A robot's joint spring, 38 mm outside and 27 mm inside, pushes on this part with up to 630 N, and the part passes the force to a 7.7 mm bar along which it slides in two pressed bushes, 8 mm inside, 10 mm outside and 12 mm long. Taking the centre of the spring's seat as datum, with x along the bar, the bar's axis lies 6.5 mm behind the seat; two 5 mm guide rods, held by M3 screws from behind, end 3 mm below the seat at (7,−8.2) and (−7,8.2), and two loose 5 mm plastic rods end 2.6 mm below it at (7,8.2) and (−7,−8.2). A block moving toward the seat must be stopped 11.35 mm from it, before the spring closes solid, and along x there is 19.1 mm of room toward the joint. Against that stop the joint's 44 N m, at a lever of 25.9 mm, press on the part with 1700 N, of which the spring carries 600 N. The robot takes six a year.

The part is a spring seat, a slider and a stop in one, so I mill it from 6061-T6 in three set-ups rather than join pieces.

The seat is 38 mm square, which just carries the spring and stays inside the 19.1 mm of room. The body is 13 mm thick: the 10 mm bore for the bushes runs through its middle with 1.5 mm left in front and behind. The two bushes share 630 N over 2 × 12 × 8 mm, a nominal 3.3 MPa, and 8.9 MPa when the stop brings 1700 N.

A 12 mm spigot, 11.35 mm high, stands between the four rods and meets the block before the spring is solid. It takes what the spring does not, 1100 N, and so bears under 10 MPa.

The guide rods sit in 5 mm seats, 3 mm deep, with countersunk screws from the back. Their 3.4 mm holes pass the bush bore with 1.5 mm of metal between. The plastic rods have 5.2 mm seats, so this mount can be drawn off them when the spring is changed.

The part in OpenSCAD (millimetres):

```openscad
// Mirrored spring mount.

$fn = 96;
eps = 0.01;

LOOSE = 0.2;
CLEAR = 3.4;  // M3 clearance hole, ISO 273
COUNTERSINK = 6.8;
MOUNT = 38;
MOUNT_THICK = 13;
MOUNT_CORNER = 8;
SPIGOT = 12;
SPIGOT_HEIGHT = 11.35;  // the springs' hard stop
BAR_SEAT = 10;
GUIDE = 5;
GUIDE_AT = [7, 8.2];
GUIDE_SEAT = 3;

GUIDES = [GUIDE_AT, -GUIDE_AT];
PILOTS = [for (p = GUIDES) [p.x, -p.y]];
PILOT_SLIP_SEAT = GUIDE + LOOSE;

// Through holes along z.
module holes(d, places) {
    for (p = places)
        translate([p.x, p.y, -100])
            cylinder(d = d, h = 200);
}

// Blind seats, down from z = 0.
module seats(d, places) {
    for (p = places)
        translate([p.x, p.y, -GUIDE_SEAT])
            cylinder(d = d, h = GUIDE_SEAT + eps);
}

// Opens downwards at z = 0.
module countersink() {
    depth = (COUNTERSINK - CLEAR) / 2;
    translate([0, 0, -eps])
        cylinder(r1 = COUNTERSINK / 2 + eps, r2 = CLEAR / 2, h = depth + eps);
}

// Slides on a bar along x. The spring stands on z = 0, round the four rods;
// the spigot between them stops the block.
module spring_mount(pilot_seat) {
    difference() {
        union() {
            translate([0, 0, -MOUNT_THICK])
                linear_extrude(MOUNT_THICK)
                    offset(r = MOUNT_CORNER)
                        square(MOUNT - 2 * MOUNT_CORNER, center = true);
            translate([0, 0, -1])
                cylinder(d = SPIGOT, h = SPIGOT_HEIGHT + 1);
        }
        translate([0, 0, -MOUNT_THICK / 2])
            rotate([0, 90, 0])
                cylinder(d = BAR_SEAT, h = MOUNT + 2 * eps, center = true);
        holes(CLEAR, GUIDES);
        seats(GUIDE, GUIDES);
        seats(pilot_seat, PILOTS);
        for (p = GUIDES)
            translate([p.x, p.y, -MOUNT_THICK])
                countersink();
    }
}

mirror([0, 1, 0])
    spring_mount(PILOT_SLIP_SEAT);
```
